We need the left wall of an incubator cabinet, 3,000 a year, wiped with 70 % ethanol, its outer face 240 mm from the centreline, reaching from z 25 to 585 mm above the bench and from the front to y 480. Inside, it meets flanges of a 2 mm base, a deck (z 92 to 107) and a partition (y 400 to 415), a front frame with M4 threads at y 16, z 321 and 568, and a 1 mm top with one at y 246, z 568; door hinges screw through it into the frame at y 16, z 115, 155, 487 and 527, the upper one pulling with (80 x 245 + 50 x 495)/372 = 119 N. It also takes a 50 x 28 mm mains inlet at y 290, z 66 with screws 66 mm apart, an M14 gas union at y 435, z 66, a 20 mm conduit bushing at y 51, z 53, and rear M4 screws 37 mm inboard at z 51 and 16 mm inboard at z 483 and 549.

Three inner panels are welded to this wall, and the front frame and top slide inside it, so it is kept flat except for one fold at the rear. It is 1 mm DC01 steel, laser cut, bent, and powder coated with the welded cabinet.

The rear return is 46 mm wide because its furthest screw lies 37 mm inboard. That leaves 9 mm from the screw's centre to the edge, enough for a clinch nut. The return stops 2 mm short at each end, so the base sheet passes below it and the top above it.

An M4 thread cut in 1 mm sheet would have little more than one turn. The hinge screws therefore pass through 6.2 mm holes to nuts in the frame behind, and the rear and inlet screws have clinch nuts in 5.4 mm holes.

The inlet's opening is 50.5 x 28.5 mm, 0.25 mm clear a side. The gas union has a 14.3 mm hole. Exposed cut edges are broken 0.3 mm for the hands that lift the cabinet.

CAD program (CadQuery, mm):

```python
"""Left side."""

import cadquery as cq

SHEET = 1
HALF, DEPTH, BOTTOM, TOP = 240, 481, 25, 585
BACK = DEPTH - SHEET
EDGE_BREAK = 0.3  # on the cut edges of the outer panels
REAR_RETURN = 46
CLEAR = 4.8
CLINCH = 5.4
PLUG = 6.2
CONDUIT = 20
KEYHOLE_X = 203
KEYHOLE_Z = 51
BRACKET_X = 224
BRACKET_Z = 516
BRACKET_PITCH = 66
DOOR_BACK = -20
DOOR_HINGE_Z = (135, 507)
DOOR_SCREW_PITCH = 40
HINGE_REACH = 26
INLET_Y, INLET_Z, GAS_Y = 290, 66, 435
RETURN_TRIM = 2  # the rear return stops short of the panel's ends
BEND = 2 * SHEET  # outside radius


def pairs(middles, pitch):
    return [middle + side * pitch / 2 for middle in middles for side in (-1, 1)]


# (y, z) on the side
FRAME_SCREWS = [(16, 321), (16, 568)]
TOP_SCREWS = [(246, 568)]
CABINET_HINGE = [(DOOR_BACK / 2 + HINGE_REACH, z) for z in pairs(DOOR_HINGE_Z, DOOR_SCREW_PITCH)]
CABINET_CONDUIT = [(51, 53)]
# (x, z) on the rear return
KEYHOLE_SCREWS = [(-KEYHOLE_X, KEYHOLE_Z)]
BRACKET_SCREWS = [(-BRACKET_X, z) for z in pairs([BRACKET_Z], BRACKET_PITCH)]
# (y, z) on the side, round the mains inlet
INLET_SCREWS = [(y, INLET_Z) for y in pairs([INLET_Y], 66)]


def holes(plane, places, d, reach=4):
    return plane.pushPoints(places).circle(d / 2).extrude(reach, both=True)


def break_edges(sheet, t, size):
    """Chamfers the outline and the openings of a sheet, on both sides; the holes for screws and clinch nuts stay square."""
    def across(edge):
        return abs(edge.Length() - t) < 0.01

    rims = sheet.faces().filter(lambda face: any(across(edge) for edge in face.Edges()))
    return rims.edges().filter(lambda edge: not across(edge)).chamfer(size)


# sheet with its rear return
side = (
    cq.Workplane("XY", origin=(0, 0, BOTTOM))
    .moveTo(-HALF, 0)
    .lineTo(-HALF, BACK - BEND)
    .tangentArcPoint((-HALF + BEND, BACK), relative=False)
    .lineTo(-HALF + REAR_RETURN, BACK)
    .lineTo(-HALF + REAR_RETURN, BACK - SHEET)
    .lineTo(-HALF + BEND, BACK - SHEET)
    .tangentArcPoint((-HALF + SHEET, BACK - BEND), relative=False)
    .lineTo(-HALF + SHEET, 0)
    .close()
    .extrude(TOP - BOTTOM)
)
notches = (
    cq.Workplane("YZ", origin=(-HALF, 0, 0))
    .pushPoints([(BACK, BOTTOM), (BACK, TOP)])
    .rect(2 * 2.5 * SHEET, 2 * RETURN_TRIM)
    .extrude(REAR_RETURN + 1)
)
side = side.cut(notches)

# mains inlet
inlet = (
    cq.Workplane("YZ", origin=(-HALF, INLET_Y, INLET_Z))
    .rect(50.5, 28.5)
    .extrude(SHEET)
    .edges("|X")
    .fillet(1)
)
side = break_edges(side.cut(inlet), SHEET, EDGE_BREAK)

outside = cq.Workplane("YZ", origin=(-HALF, 0, 0))
rear = cq.Workplane("XZ", origin=(0, BACK, 0))
result = (
    side
    .cut(holes(outside, FRAME_SCREWS + TOP_SCREWS, CLEAR))
    .cut(holes(outside, CABINET_HINGE, PLUG))
    .cut(holes(outside, CABINET_CONDUIT, CONDUIT))
    .cut(holes(rear, KEYHOLE_SCREWS + BRACKET_SCREWS, CLINCH))
    .cut(holes(outside, INLET_SCREWS, CLINCH))
    .cut(holes(outside, [(GAS_Y, INLET_Z)], 14.3))
)
```
